Double-acting piston for a short air cylinder in a panel clamp, 6 bar either way, 26.2 mm stroke, 1 s a stroke.

- Runs in a 40 mm bore. Length over the end faces: 12 mm, since the cylinder leaves exactly that.
- Front: clamps against a rod shoulder of 15.93 mm, level with the piston's front face, on a 10 mm stud that reaches 17 mm back from it. A 16 × 1 mm steel shim goes between.
- Rear: a 20 × 2 mm washer and a thin M10 nut 5 mm high. No more than 5 mm may stand out behind the rear face, which lands on a flat stop ring of 22 mm inner and 34 mm outer diameter. A slot 4 mm wide and 2 mm deep runs across the ring and lets air under the seated piston.
- Catalogue seals: piston seal 40 × 33 × 2.8, guide ring 40 × 37 × 3.8, and an O-ring 10 × 1.5 on the stud.
- Force: 754 N forward, 633 N back.
- Annual need: 600.

Twelve millimetres must hold two outer grooves and the nut's seat, so the features are nested. The seal groove (3.4 mm wide, 33 mm root) lies toward the front and the guide groove (4 mm wide, 37 mm root) toward the rear, with 1.7 mm of land between them.

The piston is turned from 6061 bar; grooves, bore and shim seat come from one chucking, which keeps them concentric. At 39 mm outside it stays 0.5 mm off the bore, and only the guide ring and the seal touch.

At the front, the shim lies flush in a 1 mm recess. It passes on the rod shoulder's load and closes a 12.4 mm gland, where the O-ring is squeezed from 1.5 to 1.2 mm. At the rear, a recess 22 mm wide and 3 mm deep takes the washer and the first millimetre of the nut. It matches the stop ring's inner diameter, so the ring still bears over its full width, save at the air slot. A 6 mm web remains between this recess and the gland.

The part in CadQuery (millimetres):

```python
"""Piston; z = 0 is its rear face, and the front face lies at z = 12."""

import cadquery as cq

LEAD = 0.5
RUN = 0.04  # play of a running fit
NUT_ROOM_D = 22
PISTON_D, PISTON_L, PISTON_ROOM = 39, 12, 3
BAND_GROOVE, SEAL_GROOVE = (1.3, 4, 37), (7, 3.4, 33)  # start, width, root diameter
SHIM_T = 1
SHIM_SEAT_D = 16.2
GLAND_D = 12.4
GLAND_L = 2
STUD_D = 10


def half_section(points):
    """Half the section of a turned piece, from (diameter, z) points."""
    return cq.Workplane("XZ").polyline([(d / 2, z) for d, z in points]).close()


def groove(d, start, width, root):
    return [(d, start), (root, start), (root, start + width), (d, start + width)]


piston = (
    half_section([(0, 0), (PISTON_D, 0), *groove(PISTON_D, *BAND_GROOVE), *groove(PISTON_D, *SEAL_GROOVE),
                  (PISTON_D, PISTON_L - LEAD), (PISTON_D - 2 * LEAD, PISTON_L), (0, PISTON_L)])
    .revolve(360, (0, 0, 0), (0, 1, 0))
    .faces("<Z").workplane(origin=(0, 0, 0)).hole(NUT_ROOM_D, PISTON_ROOM)
    .faces(">Z").workplane(origin=(0, 0, PISTON_L)).hole(SHIM_SEAT_D, SHIM_T)
    .faces(">Z").workplane(origin=(0, 0, PISTON_L)).cboreHole(STUD_D + RUN, GLAND_D, SHIM_T + GLAND_L)
)

result = piston
```
